- Closes the back of a mains-powered cabinet, lets its warm air out and comes off for service.
- Datum: middle of the cabinet's lower rear edge; mm.
- The cover round it is 357 wide and 168.5 high inside, open at the bottom, with an inside corner radius of 1.
- A flat frame directly behind it has M4 threads at (±167, 25) and (±167, 145).
- Parts at up to 1.6 kV begin 13 behind its inner face. Fingers must not reach them, and opening must need a tool.
- About 35 W has to leave by natural draught; air enters through the floor.
- It carries no load but a hand's push.
- It must be earthed. The earth lead goes to an M4 × 12 weld stud on its inner face, 135 to the right of the middle, seen from behind, and 70 up.
- Yearly need: 200.

Warm air collects under the roof, so the outlets belong high up. I cut 24 slots in four columns and six rows, centred 119 mm above the lower edge. Each is 60 × 3 mm, and together they open about 43 cm². At 3 mm wide they keep a finger out.

The panel is laser cut from 1.5 mm DC01 and stays flat, since the frame behind it gives the stiffness. It measures 356.2 × 168.1 mm. That leaves 0.4 mm at each side and at the top for the cover's bends and for paint. Its 2 mm corners clear the cover's 1 mm inside radius.

Four M4 screws hold it, so it opens only with a tool. Their holes are 5 mm, which lets the panel be centred by eye in the cover.

Paint under the screw heads and on the frame makes the screws an unsure earth, so the panel has its own earth lead. The lead's stud is a separate piece and isn't in the model. It is welded on before painting, with its thread masked, and the panel mustn't be fitted without it.

The model, in CadQuery:

```python
"""Rear panel."""

import cadquery as cq

WIDTH = 360
HEIGHT = 170
SHEET = 1.5
REAR_SCREW_PITCH = (334, 120)
SLOT_L, SLOT_W, SLOT_PITCH = 60, 3, (72, 9)  # air slots
TRAY_PLAY, SETTING_PLAY = 0.4, 0.5  # room for the bends' scatter and the powder; added to screw holes that line a piece up
TRAY_W = WIDTH - 2 * (SHEET + TRAY_PLAY)
CLEAR = {2.5: 2.9, 3: 3.4, 4: 4.5, 5: 5.5}


def grid(at, pitch):
    return [(at[0] + i * pitch[0] / 2, at[1] + j * pitch[1] / 2) for i in (-1, 1) for j in (-1, 1)]


REAR_HOLES = grid((0, HEIGHT / 2), REAR_SCREW_PITCH)

panel = (
    cq.Workplane("XY")
    .box(TRAY_W, HEIGHT - SHEET - TRAY_PLAY, SHEET, centered=(True, False, False))
    .edges("|Z")
    .fillet(2)
    .pushPoints(REAR_HOLES)
    .circle((CLEAR[4] + SETTING_PLAY) / 2)
    .cutBlind(SHEET)
    .center(0, 0.7 * HEIGHT)
    .rarray(*SLOT_PITCH, 4, 6)
    .slot2D(SLOT_L, SLOT_W)
    .cutBlind(SHEET)
)

result = panel
```
